Three of a six-rotor drone's propellers turn clockwise seen from above, so 400 aircraft a year need 1,200 of them. Each sits on a flat motor top, centred by a 4 mm shaft that stands 4 mm above the seat, and is held by two M3 button-head screws, 8 mm long, on a 12 mm spacing into 4.5 mm of thread. It must give 4.3 N in a hover at about 5,500 rpm, and 11 N at 8,900 rpm for no more than 0.2 N m. The neighbouring rotor axes are 275 mm away and the discs must stay 20 mm apart; the arm lies 27.5 mm below the seat.

With axes 275 mm apart and 20 mm to keep free, the disc may be 255 mm across. I use 250 mm, since a large slow disc needs the least power for its thrust.

1,200 identical twisted propellers a year call for a mould, and PA6-GF30 is stiff enough to hold the twist.

- **Twist:** from a radius of 50 mm outward the blade angle falls from 30 to 13 degrees. That is a pitch of about 180 mm. In a hover the air comes down through the disc at about 6 m/s, so at 5,500 rpm the blade meets it at about 8 degrees at the tip, 13 at a radius of 80 mm and 18 at 50 mm. A thin blade stalls at some 12 to 15 degrees, so inside about 65 mm it is likely to stall, which costs torque. Thrust and torque must be measured on a milled sample before the mould is cut; if 11 N takes more than 0.2 N m, the inner angles come down.
- **Root:** inside 50 mm the angle runs back to zero, to blend into the flat hub.
- **Chord:** 34 mm at its widest, at a radius of 38 mm, narrowing to 2.4 mm at the tip.
- **Section:** 3.5 mm thick at the root and 1.3 mm at the tip, with a round nose. The trailing edge is 0.8 mm measured along the shaft, which leaves 0.7 mm square to the blade where it is steepest. That is too thin, as 0.8 mm is the thinnest edge that the mould fills. The program must divide the 0.8 mm by the cosine of the blade angle, which makes the edge 0.92 mm along the shaft at 30 degrees.
- **Hub:** 23 x 11.6 x 4 mm, with a 4.1 mm bore and 3.2 mm screw holes. The 8 mm screws keep 4 mm of thread.

The model, in build123d:

```python
"""Propeller CW."""

import math
from build123d import *

CLEAR = {2: 2.2, 2.5: 2.7, 3: 3.2, 6: 6.4}  # ISO 273 fine clearance holes
SHAFT_D = 4
PROP_HUB_L, PROP_HUB_W, PROP_HUB_T, PROP_SCREW_AT = 23, 11.6, 4, 6  # two M3 screws 12 apart
BLADE = [(8.5, 8.8, 0, 3.5), (15, 11.6, 4, 3.5), (22, 19, 14, 3.1), (30, 29.5, 21, 2.7), (38, 34, 27, 2.5), (50, 32, 30, 2.3), (65, 27.5, 24, 2.2),
         (80, 22.5, 20, 2), (95, 17.5, 17, 1.7), (110, 12, 15, 1.5), (118, 8.6, 14, 1.4), (123, 5, 13, 1.3), (125, 2.4, 13, 1.3)]
BLADE_PROFILE = [(0.03, 0.24, 0.05), (0.12, 0.42, 0.16), (0.33, 0.5, 0.26), (0.65, 0.37, 0.21)]  # share of the chord from the nose; half thickness and camber, in thicknesses
TRAILING_EDGE, FULL_CAMBER_ANGLE = 0.8, 20  # the edge's height along the shaft; the blade angle from which the camber is full
PROP_BORE = SHAFT_D + 0.1


def polar(r, angle):
    return r * math.cos(math.radians(angle)), r * math.sin(math.radians(angle))


def blade_section(r, chord, angle, thick, hand):
    """A round nose, a cambered back and a thin trailing edge; the camber fades toward hub and tip."""
    half, rise = polar(chord / 2, angle)
    at = lambda share, lift: Vector(r, hand * half * (1 - 2 * share), PROP_HUB_T / 2 + rise * (1 - 2 * share) + lift)
    side = lambda s: [*[(share, thick * (s * depth + camber * min(angle / FULL_CAMBER_ANGLE, 1))) for share, depth, camber in BLADE_PROFILE], (1, s * TRAILING_EDGE / 2)]
    steps = [math.sqrt(share) for share, _ in side(1)]
    skin = Edge.make_spline([at(*p) for p in [*side(1)[::-1], (0, 0), *side(-1)]], parameters=[*[-u for u in steps[::-1]], 0, *steps])
    return Face(Wire([skin, Edge.make_line(skin @ 1, skin @ 0)]))


hand = -1

sections = [blade_section(*row, hand) for row in BLADE]
with BuildPart() as prop:
    with BuildSketch():
        SlotOverall(PROP_HUB_L, PROP_HUB_W)
    extrude(amount=PROP_HUB_T)
    blade = loft(sections, mode=Mode.PRIVATE)
    with PolarLocations(0, 2):
        add(blade)
    Hole(PROP_BORE / 2)
    with PolarLocations(PROP_SCREW_AT, 2):
        Hole(CLEAR[3] / 2)

result = prop.part
```
